Six small supports, three on each side wall of a robot's bay, carry a removable electronics tray. That makes 2,400 a year, all alike.

Measure from the wall's inner face and from the tray's underside. The tray's edge is 7 from the wall. Four of the six places take an M4 screw from above, 18 from the wall, and nobody can hold a nut below.

The tray and its electronics weigh less than 3 kg, but someone pushing a plug home may put 100 N on one support. A battery slides out below: its top is 8.5 under the tray, its side 11 from the wall. The walls are 2 mm mild steel, coated after assembly.

A folded angle in 2 mm S235 does this: one leg welded to the wall, the other a shelf under the tray. It matches the wall for welding and coating.

The shelf reaches 26 mm from the wall, which puts 8 mm of metal beyond the screw's centre. At 24 mm width its section modulus is 16 mm³. A 100 N push at the shelf's edge, 24 mm from the upright leg, gives 150 MPa, still under yield.

The upright leg is 16 mm high and hugs the wall, so it passes beside the battery. Under the shelf there are 6.5 mm to the battery's top, enough for a clinched nut 2 mm high. Hence the 5.4 mm hole, which takes a self-clinching M4 nut. All six get the hole, though only four need it, so there is one part to cut and no wrong place to weld it.

The part in CadQuery (millimetres):

```python
"""Tray rest, as it stands on the left wall.

x is measured from the robot's middle and z from the ground: the wall's inner face is at x = 104, the tray's underside at z = 258.
"""

import cadquery as cq

WALL_T = 2
BAY_X = 104  # inner face of the side walls
TRAY_Z = 260
REST_L = 24
REST_H = 16
REST_X = 78
TRAY_SCREW_X = 86
CLINCH = {3: 4.2, 4: 5.4}

top = TRAY_Z - WALL_T
bend = 2 * WALL_T  # outside radius; the inside radius is the sheet's thickness

rest = (
    cq.Workplane("XZ")
    .moveTo(BAY_X, top - REST_H)
    .lineTo(BAY_X, top - bend)
    .tangentArcPoint((BAY_X - bend, top), relative=False)
    .lineTo(REST_X, top)
    .lineTo(REST_X, top - WALL_T)
    .lineTo(BAY_X - bend, top - WALL_T)
    .tangentArcPoint((BAY_X - WALL_T, top - bend), relative=False)
    .lineTo(BAY_X - WALL_T, top - REST_H)
    .close()
    .extrude(REST_L / 2, both=True)
    .faces(">Z")
    .workplane(origin=(TRAY_SCREW_X, 0, top))
    .hole(CLINCH[4])
)

result = rest
```
